A 0.7 kg battery rides on this plate, which closes a racing quadcopter frame from above; in a full-throttle climb the battery presses down with 47 N. Taking the frame's middle as origin and the nose toward −y, it rests on M3 standoffs at (±13, −76.5), (±12, −29), (±15.25, 30) and (±16, 76.5) mm, and receives from below the tabs of two camera side plates, 5 mm long in y, 2 mm thick and 1.8 mm high, at (±11, −68.2) and (±11, −44.7). A 20 mm strap must pass through it to hold the battery, the camera between the side plates looks forward and up to 45 degrees, and the plate should be light and cheap at 2,000 a year.

The longest span under the battery is 59 mm, between the standoffs at y = −29 and 30. With 47 N spread over some 100 mm of battery, the bending moment there is about 0.47 × 59² / 8 = 205 N mm. The weakest section in that span keeps about 23 mm of width beside the windows, so at 2 mm thick it sees at most 13 MPa. Phenolic laminate carries that, and it is light and cheap.

The strap goes down through one rear side window and up through the other. Each has about 20 mm of straight outer edge for it. The nose is cut back some 11 mm between two prongs, so the plate stays out of the middle of a tilted camera's view.

The tab slots are 0.1 mm over size, with relieved corners and a 0.3 mm lead-in on the underside. The plate is therefore routed underside up. The other windows save weight, and two slots take cable ties.

CAD program (build123d, mm):

```python
"""Top plate."""

import math
from build123d import *

TOP_T = 2.0
CAMERA_T = 2.0
M3_CLEAR = 3.2
LEAD_IN = 0.3
FRONT_POSTS = [(13.0, -76.5), (12.0, -29.0)]
REAR_POSTS = [(15.25, 30.0), (16.0, 76.5)]
CAMERA_GAP = 20.0  # 20 mm FPV cameras, and 19 mm ones with a washer at each side
CAMERA_X = (CAMERA_GAP + CAMERA_T) / 2
TAB_L = 5.0
TAB_PLAY = 0.1
TAB_YS = (-68.2, -44.7)  # middles of the front and rear tabs
RELIEF_D = 1.0  # lets a square tab into a routed corner
TIE_SLOT_L, TIE_SLOT_W = 3.6, 1.5  # for cable ties
TOP_OUTLINE = [(0, -70.2, 12), (8.3, -72.5, 6), (8.3, -81.2, 4), (17, -81.2, 4), (16.5, -47.5, 8), (15, -43.5, 8), (15, -30, 50),
               (20.8, -15, 10), (17.3, -1, 35), (22.8, 15.5, 9), (18.8, 30, 20), (15.6, 37, 15), (15.6, 64, 10), (20, 71, 4),
               (20, 80.8, 4), (9, 80.5, 3), (4, 71, 4)]
NOSE_WINDOW = [(0, -60, 15), (6, -61.5, 1.5), (7.9, -55.8, 2), (0, -43.8, 1.5)]
TOP_TIE_SLOTS = [(9.8, 73.8, 35)]
WINDOW_R = 1.1
STRAP_WINDOW = [(0, 17), (6, 26.8), (0, 41.3)]
SIDE_WINDOWS = [[(4.2, -24.8), (11.9, -19.7), (4.2, -8.3)],
                [(10.8, -9), (10.9, 5.5, 20), (15.3, 16.7), (10.8, 21.5), (4.2, 10.7), (4.2, -1)],
                [(9.6, 38.5), (9.6, 65.5), (4.2, 59.5), (4.2, 47.5)]]


def other_side(corners):
    return [(-x, *rest) for x, *rest in reversed(corners)]


def whole(half):
    """A symmetric outline from its +x half."""
    return [*half, *(c for c in other_side(half) if c[0])]


def both_sides(points):
    return [(side * x, y) for x, y in points for side in (1, -1)]


def four(x, y):
    return [(x, y), (-x, y), (-x, -y), (x, -y)]


def both_slots(slots):
    return [(side * x, y, side * angle) for x, y, angle in slots for side in (1, -1)]


def battery_windows(radius):
    windows = [whole(STRAP_WINDOW), *SIDE_WINDOWS, *map(other_side, SIDE_WINDOWS)]
    return [[(*corner, radius)[:3] for corner in window] for window in windows]


def tab_slots():
    corners = four((CAMERA_T + TAB_PLAY) / 2, (TAB_L + TAB_PLAY) / 2)
    return [[(x + dx, y + dy, 0) for dx, dy in corners] for x, y in TAB_PLACES]


def relief_centres(corners):
    """Where the relief of each square corner lies: in the corner, and a little past its point."""
    centres = []
    for before, (x, y, radius), after in zip(corners[-1:] + corners, corners, corners[1:] + corners[:1]):
        if not radius:
            point = Vector(x, y)
            way = ((Vector(before[:2]) - point).normalized() + (Vector(after[:2]) - point).normalized()).normalized()
            centre = point + way * 0.45 * RELIEF_D
            centres.append((centre.X, centre.Y))
    return centres


def shape(corners):
    """The face inside a list of corners: each is rounded by its radius, and square where that is 0."""
    with BuildSketch() as sketch:
        Polygon(*[c[:2] for c in corners], align=None)
        for x, y, radius in corners:
            if radius:
                fillet(sketch.vertices().sort_by_distance((x, y, 0))[0], radius)
    face = sketch.sketch.face()
    return face if face.normal_at().Z > 0 else -face


def tab_mouths(face):
    """The edges of the tab slots on one face of a plate."""
    return [edge for wire in face.inner_wires() for edge in wire.edges()
            if any(math.dist(tuple(wire.bounding_box().center())[:2], place) < CAMERA_T for place in TAB_PLACES)]


TAB_PLACES = both_sides([(CAMERA_X, y) for y in TAB_YS])
TOP_CUTOUTS = [whole(NOSE_WINDOW), *battery_windows(WINDOW_R)]

with BuildPart() as plate:
    with BuildSketch():
        add(shape(whole(TOP_OUTLINE)))
        for window in TOP_CUTOUTS:
            add(shape(window), mode=Mode.SUBTRACT)
        for slot in tab_slots():
            add(shape(slot), mode=Mode.SUBTRACT)
            with Locations(*relief_centres(slot)):
                Circle(RELIEF_D / 2, mode=Mode.SUBTRACT)
        for x, y, angle in both_slots(TOP_TIE_SLOTS):
            with Locations((x, y)):
                SlotOverall(TIE_SLOT_L, TIE_SLOT_W, rotation=angle, mode=Mode.SUBTRACT)
    extrude(amount=TOP_T)
    chamfer(tab_mouths(plate.faces().sort_by(Axis.Z)[0]), LEAD_IN)
    with Locations(*both_sides(FRONT_POSTS + REAR_POSTS)):
        Hole(M3_CLEAR / 2)

result = plate.part
```
